Four supports hold a machine's mast deck above its base, with the drive in the space between. The deck's underside is 173 mm above the base's top. Both plates have 11 mm holes on each support's axis. M10 screws stand 19 mm into the support from below and 17 mm from above.

The worst load comes when the carriage runs on to its lower buffer: up to 5 kN down on one support, or 1.5 kN up on another. The nearest drive housing is 20 mm from the support's axis. All four must be equal in length, or the mast leans. It is dry inside the column, with some solvent vapour. Quantity: 600 a year.

Equal length matters more than strength here, so this is a lathe part: round bar, faced to 173 mm and tapped at both ends. Free-cutting steel suits 600 short turning jobs a year, and zinc plating protects it.

The diameter is 25 mm. That leaves 7.5 mm to the drive housing and a shoulder 7 mm wide round each 11 mm plate hole. At the threads a ring of at least 412 mm² remains, so 5 kN gives 12 MPa. The M10 threads are 22 mm deep, which takes the 19 mm screw with 3 mm to spare. Both ends are the same, so it can't be fitted upside down.

The part in build123d (millimetres):

```python
"""Pillar."""

from build123d import *

Z = Vector(0, 0, 1)
UP = (Align.CENTER, Align.CENTER, Align.MIN)
PITCH = {3: 0.5, 4: 0.7, 5: 0.8, 6: 1, 8: 1.25, 10: 1.5, 12: 1.75}  # metric coarse
POINT = 0.3  # a drill's point, by its diameter
BASE_TOP = 72
DECK_Z = 245
PILLAR_D = 25
PILLAR_THREAD = 22


def facing(point, way, x=None):
    """The place at a point whose z points the given way."""
    return Location(Plane(point, x_dir=x, z_dir=way))


def turned(outline):
    """The body of revolution about z with these corners (diameter, z)."""
    with BuildPart() as part:
        with BuildSketch(Plane.XZ):
            with BuildLine():
                Polyline([(d / 2, z) for d, z in outline], close=True)
            make_face()
        revolve(axis=Axis.Z)
    return part.part


def tap_drill(d):
    return round(d - PITCH[d] + 0.01, 1)


def port(d, depth, core, floor):
    """A blind tapped hole down from z = 0, drilled on to the floor."""
    return turned([(0, 0), (d, 0), (d, -depth), (core, -depth), (core, -floor), (0, -floor - POINT * core)])


def tapped(d, depth):
    return port(d, depth, tap_drill(d), depth + 3 * PITCH[d])


CUT = Mode.SUBTRACT

with BuildPart() as pillar:
    Cylinder(PILLAR_D / 2, DECK_Z - BASE_TOP, align=UP)
    with Locations(facing((0, 0, 0), -Z), Pos(0, 0, DECK_Z - BASE_TOP)):
        add(tapped(10, PILLAR_THREAD), mode=CUT)

result = pillar.part
```
